Hang a gearmotor under the side rail of a four-wheeled robot. The gearbox is a plain steel cylinder, 37 mm across and 27 mm long, and its axis lies 24 mm below the rail's flat underside, square to the rail. Its front face stands 18 mm outboard of the rail's screw line. On that line the rail has 3.7 mm holes at 8 and 24 mm to each side of the axis, for 6-32 screws with nuts inside the rail.

The motor can stall at 2.2 N·m, and the gearbox must not turn. The wheel, centred 38 mm outboard of the screw line, can press up with 25 N. The floor is 43 mm below the gearbox's axis, and door strips stand 8 mm high. The motor must be removable with a hex key. We build 40 a year.

The gearbox has no flats, so friction has to hold it. Stall puts 2.2/0.0185 = 119 N on its skin. At friction 0.2 that needs about 600 N of squeeze, within reach of one 6-32 screw.

I mill a 10 mm thick block from 6061-T6 with a 37 mm bore and a 58 mm wide foot against the rail. Two screws, 48 mm apart, run right through into the rail's outer holes. The inner holes would run into the bore. A 1.5 mm slit opens the bore on one side only. The screw there closes the slit and fixes the block, and the other simply fixes it.

The screw holes pass 3.65 mm from the bore. Below the gearbox the ring is 3 mm thick, so it ends 21.5 mm above the floor and clears the strips. The profile's corners have a 2 mm radius, and the bore's edges are chamfered to lead the gearbox in.

The part in build123d (millimetres):

```python
"""Motor clamp. The bore is the z axis and the foot faces +y; the screw at -x draws the slit shut."""

from build123d import *

SMALL_HOLE = 3.7
BASE_Z = 67
DRIVE_D = 100
GEARBOX_D = 37
SHAFT_OFFSET = 7
CLAMP_DROP = BASE_Z - DRIVE_D / 2 + SHAFT_OFFSET
CLAMP_T, CLAMP_WIDTH, CLAMP_R, CLAMP_EAR, CLAMP_SPAN, CLAMP_SLIT, CLAMP_FILLET = 10, 58, 21.5, 7.5, 48, 1.5, 2
EDGE = 0.5  # lead-in and broken edge


def mouths(part, d):
    return part.edges().filter_by(GeomType.CIRCLE).filter_by(lambda e: abs(e.radius - d / 2) < 1e-4)


with BuildPart() as piece:
    with BuildSketch() as outline:
        Circle(CLAMP_R)
        with Locations((0, -CLAMP_EAR)):
            Rectangle(CLAMP_WIDTH, CLAMP_EAR + CLAMP_DROP, align=(Align.CENTER, Align.MIN))
        fillet(outline.vertices(), CLAMP_FILLET)
    extrude(amount=CLAMP_T / 2, both=True)
    Hole(GEARBOX_D / 2)
    chamfer(mouths(piece.part, GEARBOX_D), EDGE)
    with Locations(Plane.XZ), GridLocations(CLAMP_SPAN, 0, 2, 1):
        Hole(SMALL_HOLE / 2)
    Box(CLAMP_WIDTH, CLAMP_SLIT, CLAMP_T, align=(Align.MAX, Align.CENTER, Align.CENTER), mode=Mode.SUBTRACT)

result = piece.part
```
